- Four insulated wires leave a plastic contact housing inside a trunking plug. This part stops water following them in; the joined run is rated IP55.
- It lies in a chamber across the wires: 6 mm long in the wires' direction, 35.8 mm high, and 11 mm from floor to cover once the cover is closed.
- Wires: 6 mm over the insulation, in a row at 9 mm pitch centred on the chamber's height, with their axes 4.4 mm above the floor.
- The chamber's end walls have a 6.4 mm wide slot for each wire, open towards the cover.
- The part is threaded onto the wires first, then laid in the chamber with them. The cover is pressed down on it and stays shut for good.
- No pull or movement in use. The wires run warm at 40 A, in 35 °C air.
- Quantity: 20,000 a year.

Water could pass round each wire or round the edge of the chamber, so the rubber has to be tight in both places. A flat sheet with four holes does it, and needs only a steel-rule die. EPDM withstands the wires' warmth.

The holes are 5.2 mm, so each stretches 0.8 mm over its 6 mm wire. They are closed holes, with no slit that could leak.

The outline is 11.8 x 36.2 mm. Closing the cover squeezes it by 0.8 mm in depth, and the chamber's ends squeeze it by 0.4 mm. The holes sit 4.6 mm from the lower edge, 0.2 mm more than the wires' height, so that the rubber is also pressed on the floor.

Rubber changes shape but hardly changes volume. The sheet is therefore 4 mm thick in a 6 mm chamber, and can bulge along the wires as it is squeezed.

CAD program (build123d, mm):

```python
"""Block grommet. Lies squeezed in the contact housing's chamber.

X runs from the chamber's floor to its cover, Y along the row of wires, Z along the wires.
X = 0 is the plug's middle; the chamber's floor lies at X = -0.5.
"""

from build123d import *

CASE_W = 30
CASE_H = 46
CASE_T = 0.8
PLAY = 0.2
CASE_BORE = CASE_W - 2 * CASE_T, CASE_H - 2 * CASE_T
PLUG_W, PLUG_H = (size - 2 * PLAY for size in CASE_BORE)
TONGUE_T = 1
POLES, PITCH = ("L1", "L2", "L3", "N"), 9
POLE_Y = 4.5  # the contacts' axis, from the plug's middle towards the cover
CONTACT_H = 7.5
JAW_W = 5
SKIN = 1.5
POCKET_R = 0.3
WIRE_RISE = 4.4
CHAMBER_H = 35.8
BLOCK_FLOOR, BLOCK_RIM = POLE_Y + JAW_W / 2 - CONTACT_H, PLUG_W / 2 - TONGUE_T - PLAY - SKIN
SQUEEZE = 0.4
GROMMET_T = 4
GROMMET_HOLE = 5.2
BLOCK_GROMMET = BLOCK_RIM - BLOCK_FLOOR, CHAMBER_H + SQUEEZE  # the cover squeezes it as it is welded down
BLOCK_WIRE = BLOCK_FLOOR + WIRE_RISE
POLE_ROW = [(k - (len(POLES) - 1) / 2) * PITCH for k in range(len(POLES))]
FROM_LEFT = (Align.MIN, Align.CENTER)


def row(x):
    return Locations(*[(x, y) for y in POLE_ROW])


with BuildPart() as part:
    with BuildSketch():
        with Locations((BLOCK_FLOOR - PLAY, 0)):
            RectangleRounded(*BLOCK_GROMMET, POCKET_R, align=FROM_LEFT)
        with row(BLOCK_WIRE):
            Circle(GROMMET_HOLE / 2, mode=Mode.SUBTRACT)
    extrude(amount=GROMMET_T / 2, both=True)

result = part.part
```
